Two board cameras look down at a concrete wall from the end of a boom. They need a weatherproof body that a hand can grip to tilt it.

Datum: midway between the lenses, at the tilt hinge's height; x ahead, z away from the wall.
- Cameras: at y ±33, boards 27 mm square with holes on a 22 mm square, resting at z -8. Lenses reach 15 mm toward the wall; plugs rise 6 mm.
- Windows: glass 20 x 2 mm, in front of each lens.
- Fork behind: flat face at x -23, 58 wide, z ±15. Two M3 screws at y ±7, z -4.
- Lid: 2 mm sheet, to end flush with the fork's top at z 15.
- Two 2.4 mm cables arrive from behind at y 37, z 3.
- A hand may push with 30 N.
- 60 a year.

At 60 a year, bosses, seats and a sealed floor in one piece suit sintered PA12. The shape is the smallest smooth one round two boards: a slot of 112 x 46 mm and 41 mm high, with 2.5 mm walls and a 4 mm floor.

The cameras drop in from above onto posts, two screws each on a diagonal. Their lenses end 1 mm over the floor. Each looks through a 15 mm hole, below which a 20.6 mm recess takes the glass and its sealant.

The fork's screws enter heat-set inserts, so the head can be taken off again without wearing nylon threads. A 30 N push at the far side gives 30 x 46 = 1.4 N m, or about 63 N on each insert, and a thick pad backs them. The inserts' holes are 8 mm deep. Were wall and pad together only as thick, the holes would open into the housing and rain could follow the screws in. So the pad reaches to x -13, which makes 10 mm and leaves 2 mm to close the holes. The lid's four bosses grow from the long walls, clear of the boards. An 8 mm hole passes the cables. Each end has a shallow recess, behind which the wall is down to 1.1 mm.

The part in CadQuery (millimetres):

```python
"""Camera housing. About its own middle, at the hinge's height; both cameras look at the wall. The sealant under the lid and round the cables isn't drawn"""

import cadquery as cq

SMALL_PILOT = 1.7
FORK_R = 15
CAMERA_R, CAMERA_Y, CAMERA_LOW, CAMERA_WALL, CAMERA_LID_T = 23, 33, -28, 2.5, 2
CAMERA_LID_SCREW, CAMERA_HOLES, WINDOW_D = (17, 19), 22, 20
SIDES = (1, -1)
CORNERS = ((1, 1), (1, -1), (-1, 1), (-1, -1))


def four(x, y):
    return [(sx * x, sy * y) for sx, sy in CORNERS]


def level(z):
    return cq.Workplane("XY", origin=(0, 0, z))


def block(x0, x1, y0, y1, z0, z1):
    return cq.Workplane("XY", origin=(x0, y0, z0)).box(x1 - x0, y1 - y0, z1 - z0, centered=False)


FORK_MOUNT = [(s * 7, -4) for s in SIDES]
CAMERA_TOP, CAMERA_SEAT = FORK_R - CAMERA_LID_T, CAMERA_LOW + 20
CAMERA_SCREWS = [(s * CAMERA_HOLES / 2, y + s * CAMERA_HOLES / 2) for y in (CAMERA_Y, -CAMERA_Y) for s in SIDES]
CAMERA_LEAD = (37, 3)  # y and z of the cable's way in
CAMERA_RECESS, CAMERA_RECESS_Z = (14, 5, 1.4), CAMERA_LOW + 5  # in each end

housing = (
    level(CAMERA_LOW)
    .slot2D(2 * (CAMERA_Y + CAMERA_R), 2 * CAMERA_R, 90)
    .extrude(CAMERA_TOP - CAMERA_LOW)
    .faces("<Z")
    .edges()
    .fillet(2)
)
inner_r = CAMERA_R - CAMERA_WALL
housing = housing.cut(
    level(CAMERA_LOW + 4).slot2D(2 * (CAMERA_Y + inner_r), 2 * inner_r, 90).extrude(CAMERA_TOP - CAMERA_LOW)
)

# bosses
boss_x0, boss_x1 = CAMERA_LID_SCREW[0] - 3, CAMERA_R - 1
housing = housing.union(
    level(CAMERA_TOP)
    .pushPoints(four((boss_x0 + boss_x1) / 2, CAMERA_LID_SCREW[1]))
    .rect(boss_x1 - boss_x0, 6)
    .extrude(-10)
)
housing = housing.union(
    block(1 - CAMERA_R, 10 - CAMERA_R, -12, 12, FORK_MOUNT[0][1] - 5, FORK_MOUNT[0][1] + 5)
)  # closes the inserts' holes with 2 mm
housing = housing.union(
    level(CAMERA_LOW + 3).pushPoints(CAMERA_SCREWS).circle(2.8).extrude(CAMERA_SEAT - CAMERA_LOW - 3)
)

side = cq.Workplane("YZ", origin=(-CAMERA_R, 0, 0))
windows = [(0, s * CAMERA_Y) for s in SIDES]
housing = (
    housing.cut(level(CAMERA_SEAT).pushPoints(CAMERA_SCREWS).circle(SMALL_PILOT / 2).extrude(-7))
    .cut(level(CAMERA_TOP).pushPoints(four(*CAMERA_LID_SCREW)).circle(SMALL_PILOT / 2).extrude(-8))
    .cut(side.pushPoints(FORK_MOUNT).circle(4 / 2).extrude(8))
    .cut(level(CAMERA_LOW).pushPoints(windows).circle((WINDOW_D - 5) / 2).extrude(4))
    .cut(level(CAMERA_LOW).pushPoints(windows).circle((WINDOW_D + 0.6) / 2).extrude(2.2))
)
lead = cq.Workplane("YZ", origin=(-CAMERA_R, *CAMERA_LEAD)).circle(8 / 2).extrude(6)
housing = housing.cut(lead)

for s in SIDES:
    end = cq.Plane(
        origin=(0, s * (CAMERA_Y + CAMERA_R - CAMERA_RECESS[2]), CAMERA_RECESS_Z),
        xDir=(1, 0, 0),
        normal=(0, s, 0),
    )
    housing = housing.cut(cq.Workplane(end).slot2D(*CAMERA_RECESS[:2]).extrude(CAMERA_RECESS[2] + 1))

result = housing
```
